Two 15 mm steel cheeks carry the breaker at the end of a demolition arm. They need a piece between them that keeps them square to each other.

The cheeks' inner faces are 114 mm apart. Take the rear pin as origin, with the front pin 190 mm ahead on the same level. Round each pin, the arm's and link's ends turn between the cheeks and sweep a radius of 43 mm. A 25 mm locking pin crosses 55 mm ahead of the origin and 75 mm below.

If the operator slews the breaker's point into rubble, it is pushed sideways with up to 2.5 kN, about 1.05 m below this piece. Blows shake the joint all day. The yearly need is 200.

Sideways force on the point tries to rack the cheeks. The worst case is 2.5 kN × 1.05 m = 2.6 kN m. I size the bridge as if it took all of that alone, although the pins will share it.

A bar 60 mm long fore and aft and 30 mm high has a section modulus of 9000 mm³, so it sees about 290 MPa. S355 stands that; mild steel S235 would not. A thinner plate on the flat would lose strength with the square of its height.

Both dimensions are a stock flat bar, so the piece is simply sawn to 114 mm and welded all round to each cheek. The full section at the ends gives a long weld, which is what repeated blows call for.

Set midway between the pins and 22 mm below their line, it stays about 22 mm clear of both swept circles and well above the locking pin.

CAD program (build123d, mm):

```python
"""Tool mount bridge. The origin is the middle of the bar, 95 mm ahead of the rear pin and 22 mm below it; x points ahead, y across, z up."""

import math
from build123d import *

def both(value):
    return (-value, value)


FORK_Y = 57


def outline(corners):
    """A face from corners (x, y) or (x, y, radius)."""
    points, runs = [Vector(*c[:2]) for c in corners], []
    for k, (p, corner) in enumerate(zip(points, corners)):
        if len(corner) < 3 or not corner[2]:
            runs.append([p])
            continue
        a, b = (points[k - 1] - p).normalized(), (points[(k + 1) % len(points)] - p).normalized()
        half, r = math.acos(a.dot(b)) / 2, corner[2]
        runs.append([p + a * (r / math.tan(half)), p + (a + b).normalized() * (r / math.sin(half) - r), p + b * (r / math.tan(half))])
    return joined(runs)


def joined(runs):
    edges = []
    for run, following in zip(runs, runs[1:] + runs[:1]):
        edges += [Edge.make_three_point_arc(*run)] if len(run) == 3 else []
        edges += [Edge.make_line(run[-1], following[0])] if (run[-1] - following[0]).length > 1e-6 else []
    face = Face(Wire(edges))
    return face if face.normal_at().Z > 0 else -face


def block(xs, ys, zs, radius=0, mode=Mode.ADD):
    """A block in the open part, its upright edges rounded."""
    face = outline([(xs[0], ys[0], radius), (xs[1], ys[0], radius), (xs[1], ys[1], radius), (xs[0], ys[1], radius)])
    add(Solid.extrude(Pos(0, 0, zs[0]) * face, (0, 0, zs[1] - zs[0])), mode=mode)


with BuildPart() as part:
    block(both(30), both(FORK_Y), both(15))

result = part.part
```
